The front of an indoor delivery robot's base needs a white cover that carries its low sensors. Datum: floor, midway between the drive wheels; x forward, z up.

- Outside: upright, a power-four superellipse from x -278 to 257, half width 233.
- Height: from the skirt to z 208. The skirt's top is at z 58 back at x 125, and rises to z 81 from x 160 on.
- Side covers end at x 103.5.
- Snap studs with 3.5 mm threads: seats at (237, ±45, 121).
- 3.5 mm screws from behind: seats at (189, ±190, 182).
- Camera panes 47 × 19 × 2, round-ended, backs centred at (247, ±68, 181), turned 12° outward; view 37 × 11.
- Sonars: faces at (238, ±101, 119), two 10 mm barrels 28 apart, one 3.5 mm screw between.
- Indoor knocks and cleaning.
- 2,000 a year.

The double job of skin and sensor mount asks for a moulding: painted ABS, 3 mm thick, drawn straight forward. I end it at x 104.5, 1 mm from the side covers. There the flanks already lean about 4° to the draw, so they release without spoiling the outline. The lower edge follows the skirt with a 1 mm gap.

Each pane lies in a pocket that flares outward, so its rim stays out of the camera's view. The pocket's floor is 2.5 mm thick, its flared sides are about 3 mm, its hidden roots have a 1.5 mm radius, and its floor leaves a ledge round the 37 × 11 opening to bond the pane to. The sonar barrels get 10.6 mm holes.

All studs and screws go into bosses 6.4 mm across at their seats, cored 2.9 mm for the 3.5 mm threads. They run forward to the wall, along the draw, so the tool needs no slides for them.

CAD program (CadQuery, mm):

```python
"""Nose cover."""

import math
import cadquery as cq

WALL = 3
THIN_WALL = 2.5
BOSS_DRAFT = 0.6
ROOT_R = 1.5
FAR = 1400  # reach of trimming solids
HULL = [  # z, rear, front, half width
    (0, -278, 257, 233), (220, -278, 257, 233), (575, -258, 256, 233), (760, -245, 251, 232), (830, -240, 245, 229),
    (885, -236, 236, 222), (941, -234, 222, 209), (1010, -232, 200, 194), (1200, -230, 160, 170)]
HULL_LEVELS = [0, 100, 200, 300, 400, 490, 570, 640, 700, 750, *range(795, 1021, 45)]
SEAM, DOOR_GAP = 1, 3
SEAM_X = 105
SKIRT_TOP = 58
BUMPER_TOP = 81
BUMPER_X = 125
BUMPER_RAMP = 35
SLOT_Z = 208
EYE_X, EYE_Y, EYE_Z, EYE_SPLAY, EYE_W, EYE_H = 247, 68, 181, 12, 47, 19  # camera windows in the nose
SONAR_X, SONAR_Y, SONAR_Z, SONAR_PITCH, SONAR_D = 238, 101, 119, 28, 10
BOSS_D, PILOT_D = 6.4, 2.9  # for 3.5 thread-forming screws
NOSE_STUDS, NOSE_SCREWS = ([(x, side * y, z) for side in (1, -1)] for x, y, z in ((237, 45, 121), (189, 190, 182)))  # a driver reaches the screws over the tyres
FORE = cq.Vector(1, 0, 0)


def sin(degrees):
    return math.sin(math.radians(degrees))


def cos(degrees):
    return math.cos(math.radians(degrees))


def tan(degrees):
    return math.tan(math.radians(degrees))


def heading(degrees):
    return cq.Vector(cos(degrees), sin(degrees), 0)


def eye_plane(side):
    return cq.Plane((EYE_X, side * EYE_Y, EYE_Z), heading(side * EYE_SPLAY + 90), heading(side * EYE_SPLAY))


def between(rows, at):
    """The sizes at any station of a table, on fair curves through its rows."""
    k = min(max(sum(r[0] <= at for r in rows) - 1, 0), len(rows) - 2)
    before, a, b, after = rows[max(k - 1, 0)], rows[k], rows[k + 1], rows[min(k + 2, len(rows) - 1)]
    step = b[0] - a[0]
    t = (at - a[0]) / step
    return [a[i] + (b[i] - a[i]) * t * t * (3 - 2 * t)
            + step * t * (1 - t) * ((1 - t) * (b[i] - before[i]) / (b[0] - before[0]) - t * (after[i] - a[i]) / (after[0] - a[0]))
            for i in range(1, len(a))]


def hull_point(turn, z):
    """A point of the robot's skin; its plan is a superellipse of power four."""
    rear, front, half = between(HULL, z)
    r = (cos(turn) ** 4 + sin(turn) ** 4) ** -0.25
    return cq.Vector((front + rear) / 2 + (front - rear) / 2 * r * cos(turn), half * r * sin(turn), z)


def ring(point, count=40):
    points = [point(180 + 360 * k / count) for k in range(count)]
    return cq.Wire.assembleEdges([cq.Edge.makeSpline(points, periodic=True, parameters=list(range(count + 1)))])


def hull(inset=0):
    """A solid lofted through rings of the hull's surface, moved in along its normals."""
    def inside(turn, level):
        normal = (hull_point(turn + 0.1, level) - hull_point(turn - 0.1, level)).cross(
            hull_point(turn, level + 0.01) - hull_point(turn, level - 0.01))
        p = hull_point(turn, level) - normal.normalized() * inset
        return cq.Vector(p.x, p.y, level if level in (HULL_LEVELS[0], HULL_LEVELS[-1]) else p.z)
    rings = [ring(lambda turn: inside(turn, level)) for level in HULL_LEVELS]
    return cq.Workplane(obj=cq.Solid.makeLoft(rings))


def eye_pocket(side, grow=0):
    return (
        cq.Workplane(eye_plane(side))
        .workplane(offset=-grow)
        .slot2D(EYE_W + 1 + 2 * grow, EYE_H + 1 + 2 * grow)
        .workplane(offset=24 + grow)
        .slot2D(EYE_W + 17 + 2 * grow, EYE_H + 17 + 2 * grow)
        .loft()
    )


def at_eye_root(edge, side):
    """Whether an edge runs where an eye pocket meets the inside of the wall, clear of the pocket's floor."""
    ends = [eye_plane(side).toLocalCoords(p) for p in (edge.startPoint(), edge.endPoint())]
    return all(abs(p.x) < EYE_W and abs(p.y) < EYE_H and p.z > -THIN_WALL / 2 for p in ends)


def rod(at, d, length, draft):
    return cq.Workplane(obj=cq.Solid.makeCone(d / 2, d / 2 + length * tan(draft), length, cq.Vector(*at), FORE))


def boss(at, within):
    """A cored boss for a thread-forming screw, from its seat to the wall that 'within' ends in."""
    return rod(at, BOSS_D, 45, BOSS_DRAFT).cut(rod(at, PILOT_D, 45, -BOSS_DRAFT)).intersect(within)


edge = SEAM_X - DOOR_GAP / 2 + SEAM  # 1 mm ahead of the side covers, where the flanks lean enough to leave the mould
side_view = (
    cq.Workplane("XZ")
    .polyline([
        (edge, SKIRT_TOP + SEAM), (BUMPER_X, SKIRT_TOP + SEAM), (BUMPER_X + BUMPER_RAMP, BUMPER_TOP + SEAM),
        (FAR, BUMPER_TOP + SEAM), (FAR, SLOT_Z), (edge, SLOT_Z)])
    .close()
    .extrude(FAR, both=True)
)
mid_wall = hull(WALL / 2)
nose = hull().intersect(side_view).cut(hull(WALL))

for side in (1, -1):
    nose = nose.union(eye_pocket(side, THIN_WALL).intersect(mid_wall))
    nose = nose.edges().filter(lambda e: at_eye_root(e, side)).fillet(ROOT_R)
    nose = nose.cut(eye_pocket(side))

eye_slots = (
    cq.Workplane("YZ")
    .pushPoints([(EYE_Y, EYE_Z), (-EYE_Y, EYE_Z)])
    .slot2D(EYE_W - 10, EYE_H - 8)
    .extrude(FAR)
)
sonar_holes = (
    cq.Workplane("YZ")
    .pushPoints([(side * SONAR_Y + dy, SONAR_Z) for side in (1, -1) for dy in (-SONAR_PITCH / 2, SONAR_PITCH / 2)])
    .circle(SONAR_D / 2 + 0.3)
    .extrude(FAR)
)
nose = nose.cut(eye_slots).cut(sonar_holes)

for seat in [*NOSE_STUDS, *NOSE_SCREWS, (SONAR_X, SONAR_Y, SONAR_Z), (SONAR_X, -SONAR_Y, SONAR_Z)]:
    nose = nose.union(boss(seat, mid_wall))

result = nose
```
